This leaf touches a live flat bar and passes its current to a conductor. Datum: the bar's seat plane and top edge; "front" is away from the bar.

- Current: all 125 A enter at its crown, and a third runs along it. Two more leaves lie inside it, take the rest from its crown and carry it.
- Bar: slides on from below and comes to rest 0.2 mm behind the seat plane. It may sit slightly askew.
- Force: a separate steel spring inside the leaves presses 4 mm below the bar's edge, about 56 N. The leaf itself should add little.
- Window for it: 17 mm wide, from the bar's edge to 13 mm below.
- With no bar, its end rests under a stop at the bar's edge, 0.4 mm behind the plane.
- Foot: lies on rails 22 mm in front of the plane, and is welded with the other leaves to a 14 mm wide conductor that starts 1.5 mm below the edge and runs upwards.
- Room ends 37 mm below the edge.
- 60,000 a year.

The leaf has to carry 42 A and still bend easily, since steel supplies the force. Copper strip of 0.8 x 16.5 mm has 13.2 mm², or 3.2 A/mm². Stiffness goes with the cube of thickness, so a leaf twice as thick would resist the spring eight times as much.

It folds into a long hairpin: a leg on the rails, a loop of 6 mm outer radius, a ramp at 24 degrees and a rounded crown. The bar rides up the ramp. The crown stands 1.3 mm behind the plane, so the bar presses it down 1.1 mm. Beyond it a short tip slopes away at 15 degrees and catches under the stop when there is no bar.

Two slots in the ramp, 8 x 1.4 mm, let the crown twist flat onto a skewed bar. Beside them the density rises to 3.8 A/mm² over a short length.

Hard-rolled strip is slotted, cropped and formed. A 2 mm pilot hole in the leg lines the leaves up for welding, and the crown is silvered afterwards, on both faces, since 83 A pass through it to the inner leaves.

The model, in CadQuery:

```python
"""Contact, the outermost of three leaves, which the steel spring presses together at their silvered crowns.

z = 0 is the bar's seat plane, and z grows toward the bar. y = 0 lies 1 mm above the bar's top edge, and y grows upward.
"""

from math import cos, radians, sin
import cadquery as cq

RAIL_Y = (-8, 6)
RAIL_Z = -22
CONTACT_W, CONTACT_T, FINGER_SLOT_W, FINGER_SLOT_X = 16.5, 0.8, 1.4, 3.1
CROWN_Y, CROWN_Z, CROWN_R, RAMP, SLOT_START = -5, 1.3, 7, 24, 1.5
LOOP_R, TIP_SLOPE, TIP_L, FINGER_SLOT_L, COPPER_LEAVES = 6, 15, 3.6, 8, 3
LEAF_HOLE_Y = 3.5
LEAF_HOLE_D = 2
LAP_T = COPPER_LEAVES * CONTACT_T


def on_arc(centre, radius, angle):
    """The point (y, z) at an angle on a bend."""
    return centre[0] + radius * cos(radians(angle)), centre[1] + radius * sin(radians(angle))


slope = radians(RAMP)
ramp_l = (CROWN_Z - CROWN_R * (1 - cos(slope)) - RAIL_Z - LOOP_R * (1 + cos(slope))) / sin(slope)
loop_y = CROWN_Y - (CROWN_R - LOOP_R) * sin(slope) - ramp_l * cos(slope)
loop = (loop_y, RAIL_Z + LOOP_R)
crown = (CROWN_Y, CROWN_Z - CROWN_R)

# Angles at which the bends meet the ramp and the tip, and halfway round each bend
ramp_a, tip_a = 90 + RAMP, 90 - TIP_SLOPE
loop_mid, crown_mid = (270 + ramp_a) / 2, (ramp_a + tip_a) / 2
tip_y, tip_z = TIP_L * cos(radians(TIP_SLOPE)), -TIP_L * sin(radians(TIP_SLOPE))
loop_in, crown_in = LOOP_R - CONTACT_T, CROWN_R - CONTACT_T
inner_tip = on_arc(crown, crown_in, tip_a)

leaf = (
    cq.Workplane("YZ")
    .moveTo(RAIL_Y[1], RAIL_Z)
    .lineTo(loop_y, RAIL_Z)
    .threePointArc(on_arc(loop, LOOP_R, loop_mid), on_arc(loop, LOOP_R, ramp_a))
    .lineTo(*on_arc(crown, CROWN_R, ramp_a))
    .threePointArc(on_arc(crown, CROWN_R, crown_mid), on_arc(crown, CROWN_R, tip_a))
    .line(tip_y, tip_z)
    .lineTo(inner_tip[0] + tip_y, inner_tip[1] + tip_z)
    .lineTo(*inner_tip)
    .threePointArc(on_arc(crown, crown_in, crown_mid), on_arc(crown, crown_in, ramp_a))
    .lineTo(*on_arc(loop, loop_in, ramp_a))
    .threePointArc(on_arc(loop, loop_in, loop_mid), (loop_y, RAIL_Z + CONTACT_T))
    .lineTo(RAIL_Y[1], RAIL_Z + CONTACT_T)
    .close()
    .extrude(CONTACT_W / 2, both=True)
)

# Two slots in the ramp let the crown twist flat onto the bar
on_ramp = cq.Plane(
    origin=(0, *on_arc(crown, CROWN_R, ramp_a)),
    xDir=(1, 0, 0),
    normal=(0, -sin(slope), cos(slope)),
)
slots = (
    cq.Workplane(on_ramp)
    .pushPoints([(x, -SLOT_START - FINGER_SLOT_L / 2) for x in (-FINGER_SLOT_X, FINGER_SLOT_X)])
    .slot2D(FINGER_SLOT_L, FINGER_SLOT_W, 90)
    .extrude(-LAP_T)
)

# A pilot hole lines the leaves up for welding
pilot = cq.Workplane("XY", origin=(0, LEAF_HOLE_Y, RAIL_Z)).circle(LEAF_HOLE_D / 2).extrude(LAP_T)

result = leaf.cut(slots).cut(pilot)
```
